A panel full of keys swings inside a wall key cabinet. This part is the fixed half of its hinge, on the cabinet's side wall.

Measure from the middle of the upright hinge axis, positive downward. The axis stands 5.74 mm off the wall's inner face. Behind it, toward the cabinet's back, the wall stays flat for 22 mm before it curves. The hinge is 120 mm long and turns on a 2.4 mm wire, 112.4 mm long. The panel's knuckles are 19.8 mm wide, centred at -50, -10 and +30.

The keys weigh 5 N and hang about 70 mm from the axis. A user may also pull down with 20 N, 119 mm from it. The panel is 132 mm wide, and people will knock it when it stands open. It opens 92 degrees, to a stop about 16 mm in front of the axis and near the hinge's upper end, so a knock on its free edge pries at the hinge. Indoors; 100,000 a year.

The wing has to carry a wire 5.74 mm off a flat wall. I use 0.76 mm S235 strip, notched, curled and cranked in a progressive die, then spot welded to the wall and powder coated.

Its flat reaches 20 mm behind the axis, 2 mm short of the wall's curve, which leaves width for the welds. At its front edge three tongues rise at 50 degrees and curl round the wire with a 2.55 mm bore. They sit at -30, +10 and +50, between the panel's knuckles, each 19.8 mm wide in a 20.2 mm space.

The 20 N pull puts 20 x 119 / 80 = 30 N on each end tongue, or 30 x 5.4 / 1.9 = 85 MPa. The last knuckle is dented beyond the wire's end after assembly, so the wire cannot drop out.

The thin tongues are the weak point. I estimate that a knock of about 25 N on the open panel bends them; this is still to be tested.

The part in CadQuery (millimetres):

```python
"""Leaf wing."""

from math import cos, radians, sin, tan
import cadquery as cq

T = 0.76
WIDTH = 160
INSIDE = WIDTH / 2 - T
PIN_D = 2.4
PIN_PLAY = 0.15
DENT_R, DENT_DEPTH, DENT_AT = 1, 0.7, 2.1  # a dent in this part's lowest knuckle keeps the wire from dropping out
CURL_R, CURL, KNUCKLE, END_PLAY = (PIN_D + PIN_PLAY) / 2, 285, 20, 0.1
LEAF_AXIS, LEAF_HINGE_L, LEAF_WING_W, LEAF_CRANK = (73.5, 17.5), 120, 20, 50
KNUCKLE_GAP = 3

HEIGHT = INSIDE - LEAF_AXIS[0]  # of the knuckle's axis, which lies at y = 0


def polar(center, radius, angle):
    """Point at that radius and angle from a center."""
    return (center[0] + radius * cos(radians(angle)), center[1] + radius * sin(radians(angle)))


def knuckle_sheet(t, height, crank, width):
    """Sheet of that width along x, cranked up from the plate and curled into a knuckle."""
    a, r = radians(crank), CURL_R + t / 2
    y, z = r * sin(a), height - r * cos(a)
    corner = y - (z - t / 2) / tan(a)
    bend = (corner - 1.5 * t * tan(a / 2), 2 * t)
    axis = (0, height)
    start = crank - 90
    middle, end = start + CURL / 2, start + CURL
    return (
        cq.Workplane("YZ")
        .moveTo(-KNUCKLE_GAP - 1, 0)
        .lineTo(bend[0], 0)
        .threePointArc(polar(bend, 2 * t, crank / 2 - 90), polar(bend, 2 * t, start))
        .lineTo(*polar(axis, CURL_R + t, start))
        .threePointArc(polar(axis, CURL_R + t, middle), polar(axis, CURL_R + t, end))
        .lineTo(*polar(axis, CURL_R, end))
        .threePointArc(polar(axis, CURL_R, middle), polar(axis, CURL_R, start))
        .lineTo(*polar(bend, t, start))
        .threePointArc(polar(bend, t, crank / 2 - 90), (bend[0], t))
        .lineTo(-KNUCKLE_GAP - 1, t)
        .close()
        .extrude(width / 2, both=True)
    )


def knuckles(length, first):
    """Middles of every second knuckle along a hinge."""
    return [KNUCKLE * (i + 0.5) - length / 2 for i in range(first, length // KNUCKLE, 2)]


middles = knuckles(LEAF_HINGE_L, 1)

# A flat plate with a knuckle at each of the middles
plate = (
    cq.Workplane("XY")
    .center(0, -(LEAF_WING_W + KNUCKLE_GAP) / 2)
    .rect(LEAF_HINGE_L - 2 * END_PLAY, LEAF_WING_W - KNUCKLE_GAP)
    .extrude(T)
    .edges("|Z and <Y")
    .fillet(1)
)
knuckle = knuckle_sheet(T, HEIGHT, LEAF_CRANK, KNUCKLE - 2 * END_PLAY)
for middle in middles:
    plate = plate.union(knuckle.translate((middle, 0, 0)))

# The end knuckle is dented once the wire is in
x = max(middles) + KNUCKLE / 2 - DENT_AT
punch = cq.Plane(
    origin=(x, 0, HEIGHT + CURL_R + T + DENT_R - DENT_DEPTH),
    xDir=(0, 0, 1),
    normal=(0, -1, 0),
)
core = (
    cq.Workplane("YZ", origin=(x, 0, HEIGHT))
    .circle(CURL_R + T / 2)
    .extrude(KNUCKLE / 2, both=True)
)
bulge = cq.Workplane(punch).sphere(DENT_R + 0.9 * T).intersect(core)

result = plate.union(bulge).cut(cq.Workplane(punch).sphere(DENT_R))
```
